When a KF10 side port on a vacuum fitting isn't in use, this piece shuts it. It faces a centring ring whose lip is 12 mm across and 2 mm high and whose web, 16 mm across, seats against the blank's face, and an O-ring with a 5 mm cord lying between 15 and 27 mm. A clamp with 15° flanks grips its rim, which by ISO 2861 is 30 mm across and 3 mm thick, and presses with up to 1,750 N. Outside air bears on it with 0.1 MPa, and inside pressure can reach 1.5 bar absolute. Yearly need: 2,000.

The standard fixes the front and the rim; what remains is how thick to make the middle. The recess, 12.2 mm across and 2.5 mm deep, takes the centring ring's lip with 0.5 mm to spare. With 5 mm over all, 2.5 mm of metal is left behind it. Air pressure bends that floor with only about 0.7 MPa (1.24 × 0.1 × (6.1 / 2.5)²). The clamp bends it far more, as it presses on the taper at about 26 mm across while the ring's web holds against it at 16 mm. Even a disc only 2.5 mm thick all over would carry 1,750 / 4π × (1.3 × ln(13 / 8) + 0.35 × (1 − (8 / 13)²)) = 118 N·mm per mm, or 6 × 118 / 2.5² = 113 MPa. 304L yields at 170 MPa or more, and the blank is thicker round the recess, so the floor needs no more thickness.

The back rises at 15° from the 3 mm rim until it reaches 5 mm, where a flat 15 mm across remains. The clamp therefore has the full taper to bear on.

The blank is turned from 304L bar, because its face is part of the vacuum wall. The sealing face is finish turned and not left as parted, since the O-ring needs fine circular marks. Rim and recess edges are broken by 0.3 mm.

CAD program (OpenSCAD, mm):

```openscad
// Blank flange.

$fn = 96;

kf10_d = 30;
kf10_recess = 12.2;
rim = 3;
recess_depth = 2.5;
back_angle = 15;
back_slope = tan(back_angle);
edge_break = 0.3;
blank_thick = 5;

// Thickness of a KF flange at diameter d of its tapered back.
function back_height(outside, d) = rim + (outside - d) / 2 * back_slope;

// Diameter at which the tapered back of a KF flange reaches that thickness.
function back_diameter(outside, thick) = outside - 2 * (thick - rim) / back_slope;

// (r, z) from the recess over sealing face and rim up the tapered back.
function kf_outline(outside, recess, back_d) =
    let (r = outside / 2)
    [
        [recess / 2, recess_depth],
        [recess / 2, edge_break],
        [recess / 2 + edge_break, 0],
        [r - edge_break, 0],
        [r, edge_break],
        [r, rim - edge_break],
        for (d = [outside - 2 * edge_break, back_d]) [d / 2, back_height(outside, d)]
    ];

blank_outline = concat(
    kf_outline(kf10_d, kf10_recess, back_diameter(kf10_d, blank_thick)),
    [[0, blank_thick], [0, recess_depth]]
);

rotate_extrude()
    polygon(blank_outline);
```
